Please design the rotating output of a planetary gearbox: it carries three planets and drives a coupling. z runs from the machine's face, positive outward.

- Coupling: 16 mm bore, 25 mm long, M5 end screw; shaft end no further than z 40.
- Front bearing: 22 mm bore, z −11 to +1, with a 0.5 mm shim, 28 mm outside, on each side.
- Rear bearing: 40 mm bore, z −41.5 to −34.5, fitted from the front; needs pushing forward at its rear face.
- Planets: 19 mm outside, 12 mm wide, a 0.5 mm washer each side, centred at z −27.5 on a 15 mm radius, on 2 mm needles round hardened 6 × 29.8 mm pins, which are bought rollers.
- Sun: 13 mm outside, z −35 to −20. Its 17 mm hub follows behind, at five times the speed.
- Housing: 44 mm bore ahead of z −17, narrowed to 34.5 mm by a ring from −12.8 to −11; input flange behind z −45.

Loads: 80 Nm, 1,780 N per pin, 340 N sideways at z 20, 450 N axially. Greased. 3,000 a year.

One piece of tempered 42CrMo4 avoids a joint between carrier and shaft. At 80 Nm the 16 mm shaft sees 100 MPa in torsion.

Each planet sits in a milled window 13.2 mm long, which leaves 0.2 mm of end play with its washers. The walls are 7.4 mm thick in front and 9.4 mm behind, so a pin is held at both ends. It presses into a 5.98 mm hole in front and slides through 6 mm behind. Window corners are R3.5 for the cutter.

The carrier is 39.8 mm across, so the rear bearing slides over it and stops on a 43.5 mm rim. Both journals are ground in one holding. A 19 mm bore clears the 17 mm hub by 1 mm all round and ends 1.5 mm beyond the sun.

In front, the bearing and its shims sit between a shoulder and a retaining-ring groove. The journal continues as a collar to z 4.5, with an R1 fillet to the 16 mm shaft. That ends at z 35 and has 28 mm at full diameter.

CAD program (OpenSCAD, mm):

```openscad
// Output shaft. Shaft and two-walled planet carrier in one piece; z = 0 on the front shoulder.
// A pin slides through the rear wall and the needles, and is pressed only into the front wall.

$fn = 96;
eps = 0.01;

// smooth shaft for a 16 mm coupling
SHAFT_D = 16;
SHAFT_OUT = 35;
SHAFT_FILLET = 1;
SHAFT_LEAD = 1.5;
COLLAR_OUT = 4.5;
BEARING_OUT = 1;
EDGE = 0.4;
END_THREAD = [5, 0.8, 12.5];
COUNTERSINK = 0.2;
MODULE = 0.5;
SUN_TEETH = 24;
PLANET_TEETH = 36;
PLANETS = 3;
ORBIT = MODULE * (SUN_TEETH + PLANET_TEETH) / 2;
RING_W = 14;
BEARING_PRESS = 0.01;
PIN_PRESS = 0.02;  // taken off the reamer in the carrier's front wall, for bought rollers
JOURNAL_D = 22;
OUT_BEARING_W = 12;
CARRIER_JOURNAL_D = 40;
CARRIER_BEARING_W = 7;
SHIM_T = 0.5;
SHAFT_CLIP = [21, 1.2, 2.8, 4.2];  // DIN 471 22
CLIP_PLAY = 0.1;  // on the side that bears no load
// the carrier bearing slides over it
CARRIER_D = 39.8;
CARRIER_L = 30;
CARRIER_BORE = 19;
CARRIER_BORE_L = 25;
SHOULDER_D = 27;
SHOULDER_L = 2;
RIM_D = 43.5;
RIM_L = 2;
WINDOW_W = 23;
WINDOW_H = 13.2;
WINDOW_R = 3.5;
WINDOW_FLOOR = 4;
PIN_D = 6;
OUT_BEARING_Z = BEARING_OUT - OUT_BEARING_W;
SHOULDER_Z = OUT_BEARING_Z - SHIM_T;
CARRIER_Z = SHOULDER_Z - SHOULDER_L - CARRIER_L;
CARRIER_BEARING_Z = CARRIER_Z + RIM_L;
RING_Z = CARRIER_BEARING_Z + CARRIER_BEARING_W;
MESH_Z = RING_Z + RING_W / 2;
SHAFT_END = SHAFT_OUT - SHOULDER_Z;
COLLAR_END = COLLAR_OUT - SHOULDER_Z;
WINDOW_Z = MESH_Z - SHOULDER_Z;
CARRIER_END = CARRIER_Z - SHOULDER_Z;
RIM_END = CARRIER_BEARING_Z - SHOULDER_Z;
JOURNAL_END = RING_Z - SHOULDER_Z;
SHAFT_GROOVE = [SHAFT_CLIP[0], BEARING_OUT + SHIM_T - CLIP_PLAY - SHOULDER_Z, SHAFT_CLIP[1] + CLIP_PLAY];

function drill_depth(thread) = thread[2] + 3 * thread[1];

// A blind, countersunk, tapped hole, down from z = 0.
module tapped_hole(thread) {
    d = thread[0];
    depth = thread[2];
    drill_r = (d - thread[1]) / 2;
    drilled = drill_depth(thread);
    rotate_extrude()
        polygon([
            [0, eps], [d / 2 + COUNTERSINK, eps], [d / 2 + COUNTERSINK, 0],
            [d / 2, -COUNTERSINK], [d / 2, -depth],
            [drill_r, -depth], [drill_r, -drilled], [0, -drilled - drill_r * tan(20)],
        ]);
}

journal = JOURNAL_D + BEARING_PRESS;
rear_journal = CARRIER_JOURNAL_D + BEARING_PRESS;

module shaft() {
    rotate_extrude()
        polygon(concat(
            [
                [0, CARRIER_END + CARRIER_BORE_L],
                [CARRIER_BORE / 2, CARRIER_END + CARRIER_BORE_L],
                [CARRIER_BORE / 2, CARRIER_END],
                [RIM_D / 2 - EDGE, CARRIER_END],
                [RIM_D / 2, CARRIER_END + EDGE],
                [RIM_D / 2, RIM_END],
                [rear_journal / 2, RIM_END],
                [rear_journal / 2, JOURNAL_END],
                [CARRIER_D / 2, JOURNAL_END],
                [CARRIER_D / 2, -SHOULDER_L - EDGE],
                [CARRIER_D / 2 - EDGE, -SHOULDER_L],
                [SHOULDER_D / 2, -SHOULDER_L],
                [SHOULDER_D / 2, 0],
                [journal / 2, 0],
                [journal / 2, COLLAR_END - EDGE],
                [journal / 2 - EDGE, COLLAR_END],
            ],
            [
                for (a = [270 : -5 : 180])
                    [SHAFT_D / 2 + SHAFT_FILLET * (1 + cos(a)), COLLAR_END + SHAFT_FILLET * (1 + sin(a))]
            ],
            [
                [SHAFT_D / 2, SHAFT_END - SHAFT_LEAD],
                [SHAFT_D / 2 - EDGE, SHAFT_END],
                [0, SHAFT_END],
            ]
        ));
}

module groove() {
    groove_d = SHAFT_GROOVE[0];
    groove_z = SHAFT_GROOVE[1];
    groove_w = SHAFT_GROOVE[2];
    translate([0, 0, groove_z])
        linear_extrude(groove_w)
            difference() {
                circle(d = SHOULDER_D);
                circle(d = groove_d);
            }
}

module window() {
    translate([WINDOW_FLOOR, 0, WINDOW_Z])
        rotate([90, 0, 90])
            linear_extrude(CARRIER_D / 2)
                offset(r = WINDOW_R)
                    offset(delta = -WINDOW_R)
                        square([WINDOW_W, WINDOW_H], center = true);
}

module pin_hole() {
    translate([ORBIT, 0, WINDOW_Z]) {
        cylinder(d = PIN_D - PIN_PRESS, h = CARRIER_L);
        translate([0, 0, -CARRIER_L])
            cylinder(d = PIN_D, h = CARRIER_L);
    }
}

difference() {
    shaft();
    groove();
    translate([0, 0, SHAFT_END])
        tapped_hole(END_THREAD);
    for (k = [0 : PLANETS - 1])
        rotate(k * 360 / PLANETS) {
            window();
            pin_hole();
        }
}
```
